We need the screw for a linear stage with 698 mm of travel. Measure x from the inner face of the far bearing.

- **Far bearing:** 8 × 22 × 7 mm, x −7 to 0, held on the shaft by a 0.7 mm clip for a 6 mm groove. The housing is open to x −10.
- **Fixed bearings:** a pair with 12 mm bore, x 948 to 964, then a 3 mm collar and an M12 × 1 nut, 6 mm long.
- **Coupling:** 8 mm bore, needs 18 mm of shaft from x 973.
- **Nut:** 36 mm long, its centre moving from x 187 to 885. It has 3.175 mm balls on a 15.75 mm circle, 10 mm lead, right-hand, touching at 45° on both flanks.
- **Seals:** 15.2 mm bores pass over the shaft.

It takes 3,240 N either way, 5.7 N m and 2,550 rpm.

A shaft this slender would bend if it were quenched after grooving. I start from straight, hardened shafting, turn the ends and cut the ball groove in the hard steel, to be finished by thread grinding.

The outside is 15 mm, 0.1 mm clear of the seals all round, and the groove leaves a 12.5 mm core. With the nut at its far end, 770 mm is in compression and buckles at 4.1 kN, even if both ends are hinged. Whirling has less margin: about 3,100 rpm if the nut holds the shaft rigidly, so it needs a test.

The groove runs out into a 12.2 mm neck, x 921 to 937, beyond the nut's reach. At the other end a 12 mm heel does the same and bears on the inner ring only.

The smallest section under thrust is the 10.4 mm thread relief, at 38 MPa. The 8 mm end sees 57 MPa in torsion.

The part in CadQuery (millimetres):

```python
"""Screw shaft. It lies along z, which is the brief's x; +x here is the top."""

import cadquery as cq
from math import cos, hypot, pi, radians, sin, sqrt, tan

RAIL_L = 940
EDGE = 0.5
CONTACT = radians(45)
LEAD, SCREW_D, PITCH_D, NUT_BALL_D = 10, 15, 15.75, 3.175
GROOVE_R, GROOVE_FLANK = 1.72, 30  # a Gothic arch with straight lips, thread-ground in the hard steel of screw and nut
GROOVE_PLAY = 0.002  # along the axis at each of a ball's four contacts, set by the grade of ball
FIXED = (12, 28, 8)  # 7001 angular contact bearing, a face-to-face pair for 3240 N of thrust: bore, outside, width
SEAT_X = 8
FLOATING = (8, 22, 7)  # 608 bearing
CLIP_D = 6
CLIP_SLOT = 0.75
CLIP_EDGE = 1.2
HEEL_D = 12
HEEL_L = 2
TAIL_L = FLOATING[2] + CLIP_SLOT + CLIP_EDGE
TAIL_D = FLOATING[0] + 0.004  # the middle of k5, tight in the far bearing
NECK_D, NECK_FROM, NECK_TO = 12.2, 921, 937
JOURNAL_X = RAIL_L + SEAT_X
COLLAR_L = 3
LOCK_M = 12
LOCK_L = 6
RELIEF_D, RELIEF_W = 10.4, 1.5
INPUT_D, INPUT_L = 8, 18  # 8 h7 for the coupling
COLLAR_X = JOURNAL_X + 2 * FIXED[2]
LOCK_X = COLLAR_X + COLLAR_L
INPUT_X = LOCK_X + LOCK_L
RELIEF_X = LOCK_X - RELIEF_W - EDGE
NUT_X = 191


def flank_centre(sign):
    """Radius of the centres of the groove's two arcs, and how far each lies past its middle: sign 1 in the screw, -1 in the nut."""
    ball, spare = NUT_BALL_D / 2, GROOVE_R - NUT_BALL_D / 2
    slant = hypot(1, LEAD / (2 * pi * sqrt(PITCH_D / 2 * (PITCH_D / 2 - sign * ball * cos(CONTACT)))))  # a section along the axis cuts the groove askew
    return PITCH_D / 2 + sign * spare * cos(CONTACT), (spare - ball * (slant - 1)) * sin(CONTACT) - GROOVE_PLAY


def groove_turn(sign):
    """One turn of the ball groove about z, starting on +x."""
    (centre, past), flank = flank_centre(sign), radians(GROOVE_FLANK)
    root, out = (centre - sign * sqrt(GROOVE_R ** 2 - past ** 2), 0), centre + sign * 0.2
    (mid_r, mid_z), (r, z) = [(centre - sign * GROOVE_R * sin(angle), GROOVE_R * cos(angle) - past) for angle in (CONTACT, flank)]
    lip = z + abs(out - r) * tan(flank)
    return (
        cq.Workplane("XZ")
        .moveTo(r, -z)
        .threePointArc((mid_r, -mid_z), root)
        .threePointArc((mid_r, mid_z), (r, z))
        .lineTo(out, lip)
        .lineTo(out, -lip)
        .close()
        .sweep(cq.Wire.makeHelix(LEAD, LEAD, centre), isFrenet=True, clean=False)
    )


def shaft_profile():
    """Radius and length of the shaft's corners, from the far end to the input end."""
    tail, journal, r = TAIL_D / 2, FIXED[0] / 2, SCREW_D / 2
    clip, end = -FLOATING[2], INPUT_X + INPUT_L
    return [(tail - EDGE, -TAIL_L), (tail, EDGE - TAIL_L), (tail, clip - CLIP_SLOT), (CLIP_D / 2, clip - CLIP_SLOT), (CLIP_D / 2, clip), (tail, clip), (tail, 0),
            (HEEL_D / 2, 0), (HEEL_D / 2, HEEL_L), (r, HEEL_L), (r, NECK_FROM), (NECK_D / 2, NECK_FROM), (NECK_D / 2, NECK_TO), (r, NECK_TO), (r, JOURNAL_X),
            (journal, JOURNAL_X), (journal, RELIEF_X), (RELIEF_D / 2, RELIEF_X), (RELIEF_D / 2, RELIEF_X + RELIEF_W), (LOCK_M / 2, RELIEF_X + RELIEF_W),
            (LOCK_M / 2, INPUT_X - EDGE), (LOCK_M / 2 - EDGE, INPUT_X), (INPUT_D / 2, INPUT_X), (INPUT_D / 2, end - EDGE), (INPUT_D / 2 - EDGE, end)]


GROOVE_START = NUT_X % LEAD - LEAD  # the groove passes the top of the shaft here, and in the middle of the nut
CENTRE_D = 2.5  # 60 degree centre holes

groove, outline, centre = groove_turn(1).val(), shaft_profile(), CENTRE_D / 2 / tan(radians(30))
first, last = outline[0][1], outline[-1][1]
shaft = (
    cq.Workplane("YZ")
    .polyline([(0, first + centre), (CENTRE_D / 2, first), *outline, (CENTRE_D / 2, last), (0, last - centre)])
    .close()
    .revolve(360, (0, 0, 0), (0, 1, 0))
)
grooves = cq.Workplane().newObject(
    [groove.moved(cq.Location((0, 0, GROOVE_START + i * LEAD))) for i in range(NECK_FROM // LEAD + 2)]
)

result = shaft.cut(grooves)
```
